- Reinforces the 1 mm rubber diaphragm of an air spring, so that pressure does not stretch its fold.
- Lies at the diaphragm's dry face. That face rests on a piston 34 across with a 2 mm edge radius, rises into a fold 8 mm high, and comes down inside a ring of 50 bore with a 1.5 mm edge radius.
- Rubber beads, 3 mm deep, lie 5 to 8 mm from the axis and 31 to 34 mm from it. The ply must be anchored in both, with its edges short of the diaphragm's own edges.
- Up to 4 bar from below; the piston moves 3 mm up and down and 2.5 mm sideways.
- Rubber is moulded onto it afterwards.
- Needed: 800 a year.

At 4 bar the 8 mm wide fold pulls 0.4 x 8 / 2 = 1.6 N per millimetre of its length. A polyester fabric 0.25 mm thick and good for 20 N/mm carries that with a wide margin and still bends easily.

Flat cloth would wrinkle in the mould, so it is heat set on a former to the full shape of the fold first. It runs from a 14 mm hole to a 65 mm rim, which puts both edges inside the beads. There they turn down by 1 mm. The hems give the rubber something to grip, and because they end inside the beads, no thread leads air out to the edge.

CAD program (CadQuery, mm):

```python
"""Diaphragm ply. Polyester fabric of 20 N/mm, which takes the fold's pull: 1.6 N/mm at the rated pressure."""

import cadquery as cq

BORE = 50
RING_R = 1.5
PLY = 0.25
FOLD_H = 8
PLY_HOLE, PLY_D, PLY_HEM = 14, 65, 1  # the ply's edges turn down into the beads, which anchor and seal them
PISTON_D = 34
PISTON_R = 2

inner, outer = PISTON_D / 2, BORE / 2
mid = (inner + outer) / 2
crown = FOLD_H - (BORE - PISTON_D) / 4

# Half section of the ply under the diaphragm's dry face
ply_section = (
    cq.Workplane("XZ")
    # dry face, from the hole outwards
    .moveTo(PLY_HOLE / 2, 0)
    .lineTo(inner - PISTON_R, 0)
    .tangentArcPoint((inner, PISTON_R), relative=False)
    .lineTo(inner, crown)
    .threePointArc((mid, FOLD_H), (outer, crown))  # rolling fold
    .lineTo(outer, RING_R)
    .tangentArcPoint((outer + RING_R, 0), relative=False)
    .lineTo(PLY_D / 2, 0)
    # outer hem
    .lineTo(PLY_D / 2, -PLY_HEM)
    .lineTo(PLY_D / 2 - PLY, -PLY_HEM)
    .lineTo(PLY_D / 2 - PLY, -PLY)
    # other face, back to the hole
    .lineTo(outer + RING_R, -PLY)
    .tangentArcPoint((outer - PLY, RING_R), relative=False)
    .lineTo(outer - PLY, crown)
    .threePointArc((mid, FOLD_H - PLY), (inner + PLY, crown))
    .lineTo(inner + PLY, PISTON_R)
    .tangentArcPoint((inner - PISTON_R, -PLY), relative=False)
    .lineTo(PLY_HOLE / 2 + PLY, -PLY)
    # inner hem
    .lineTo(PLY_HOLE / 2 + PLY, -PLY_HEM)
    .lineTo(PLY_HOLE / 2, -PLY_HEM)
    .close()
)

result = ply_section.revolve(360, (0, 0, 0), (0, 1, 0))
```
